A robot's forearm needs an upper end stop that can be sacrificed. It stands on the elbow casting, 109 mm from the joint's axis, and meets the flank of a lug on the main arm with a lever of 107 mm.

Take the seat on the elbow as datum. The seat is a 33 mm flat, sunk 6 mm into a 48 mm wide aluminium pad, with 21 mm of metal below it. The lug's flank begins 21 mm above the seat and, as cast, leans 5° toward the pin as it rises; the main arm itself sweeps past at 35 mm.

If the drive pushes at its peak, 1,029 N m, the stop must hold. If the arm arrives at full speed with its load, about 100 J, the stop may be ruined but the casting may not. A fitter then renews it on site with ordinary tools. 1,500 a year, plus spares.

The drive's peak is 1,029 / 0.107 = 9.6 kN, and the stop must bear that yet give way before the casting. A hard pin would pass the whole blow on, so I choose soft, normalised S355 and let a neck fold.

The neck is 20 mm long and tapers from 16.5 mm at the collar to 12 mm under the head, roughly following the bending moment, so that the yielding spreads. The leaning flank meets the head at its upper edge, 24.8 mm above the collar, and there a fully yielded 16 mm section would carry 345 × 16³ / 6 / 24.8 = 9.5 kN. That is just short of 9.6 kN, so such a neck might fold under the drive alone. The 16.5 mm section carries 345 × 16.5³ / 6 / 24.8 = 10.4 kN. That is still a thin margin, and both it and the folding need a stop test.

A shank threaded M20 × 1.5, 20 mm long, uses the pad's depth, and a 32 mm collar fills the sunk seat and spreads the load on the aluminium. The head is an 18 mm hexagon, which strikes the lug and takes the spanner. The pin ends 30 mm above the seat, clear of the arm. It is turned from bar, threaded, and its hexagon milled.

The model, in build123d:

```python
"""Elbow stop pin."""

from math import acos, atan2, cos, copysign, degrees, dist, radians, sin
from build123d import *

CENTRE = (0, 0)
J3_PIN_THREAD, J3_PIN_COLLAR, J3_PIN_HEAD = (20, 20), (32, 5), (18, 5)  # the stop's pin, across and long; its head is a hexagon
J3_PIN_NECK = (16.5, 12, 20)  # across at the collar and under the head, and long
CUT = Mode.SUBTRACT
ASIDE = Mode.PRIVATE


def polar(r, angle, at=CENTRE):
    return at[0] + r * cos(radians(angle)), at[1] + r * sin(radians(angle))


def rounded(corners):
    """The outline of a polygon whose corners (u, v, radius) are rounded."""
    circles = []
    for a, b, c in zip(corners[-1:] + corners, corners, corners[1:] + corners):
        back, on = (Vector(a[:2]) - Vector(b[:2])).normalized(), (Vector(c[:2]) - Vector(b[:2])).normalized()
        middle = Vector(b[:2]) + (back + on).normalized() * (b[2] / sin(acos(back.dot(on)) / 2))
        circles.append((middle.X, middle.Y, copysign(b[2], on.cross(back).Z)))
    return circles


def tangents(outline):
    """For each circle of an outline: where it is reached, and where it is left."""
    lines = []
    for a, b in zip(outline, outline[1:] + outline):
        out = degrees(atan2(b[1] - a[1], b[0] - a[0]) - acos((a[2] - b[2]) / dist(a[:2], b[:2])))
        lines.append((polar(a[2], out, a), polar(b[2], out, b)))
    return [(lines[k - 1][1], lines[k][0]) for k in range(len(outline))]


def profile(outline, plane=Plane.XY):
    with BuildSketch() as sketch:
        if len(outline) == 1:
            with Locations(outline[0][:2]):
                Circle(outline[0][2])
        else:
            ends = tangents(outline)
            with BuildLine():
                for k, (reached, left) in enumerate(ends):
                    straight = Line(ends[k - 1][1], reached)
                    if outline[k][2]:
                        TangentArc(reached, left, tangent=straight % 1)
            make_face()
    return plane * sketch.face()


def turned(points, place=Location(), mode=Mode.ADD):
    """Revolves a section of (radius, height) about the z axis of a place."""
    solid = place * Solid.revolve(Face(Wire.make_polygon([(r, 0, z) for r, z in dict.fromkeys(points)])), 360, Axis.Z)
    return solid if mode == ASIDE else add(solid, mode=mode)


def sleeve(bore, d, low, high, edge=0):
    return [(bore / 2, low), (d / 2 - edge, low), (d / 2, low + edge), (d / 2, high - edge), (d / 2 - edge, high), (bore / 2, high)]


J3_PIN_CHIN = J3_PIN_COLLAR[1] + J3_PIN_NECK[2]
J3_PIN_TOP, J3_PIN_HEAD_R = J3_PIN_CHIN + J3_PIN_HEAD[1], 11
J3_PIN_RELIEF = (17.7, 3)  # of the thread, across and long
J3_PIN_WAIST = [(J3_PIN_HEAD_R + 2, J3_PIN_COLLAR[1], 0), (J3_PIN_HEAD_R + 2, J3_PIN_CHIN, 0), (J3_PIN_NECK[1] / 2, J3_PIN_CHIN, 2), (J3_PIN_NECK[0] / 2, J3_PIN_COLLAR[1], 3)]


def elbow_pin_section():
    """The pin before its neck and its thread's relief are cut."""
    d, reach = J3_PIN_THREAD
    return [(0, -reach), (d / 2 - 1.2, -reach), (d / 2, 1.2 - reach), *sleeve(d, J3_PIN_COLLAR[0], 0, J3_PIN_COLLAR[1], 0.5)[:-1],
            (J3_PIN_HEAD_R, J3_PIN_COLLAR[1]), (J3_PIN_HEAD_R, J3_PIN_TOP - 1), (J3_PIN_HEAD_R - 2.5, J3_PIN_TOP), (0, J3_PIN_TOP)]


with BuildPart() as pin:
    turned(elbow_pin_section())
    turned(sleeve(J3_PIN_RELIEF[0], J3_PIN_COLLAR[0], -J3_PIN_RELIEF[1], 0), mode=CUT)
    revolve(profile(rounded(J3_PIN_WAIST), Plane.XZ), Axis.Z, mode=CUT)
    with BuildSketch(Plane.XY.offset(J3_PIN_CHIN)):
        Circle(J3_PIN_COLLAR[0] / 2)
        RegularPolygon(J3_PIN_HEAD[0] / 2, 6, major_radius=False, mode=CUT)
    extrude(amount=J3_PIN_HEAD[1], mode=CUT)

result = pin.part
```
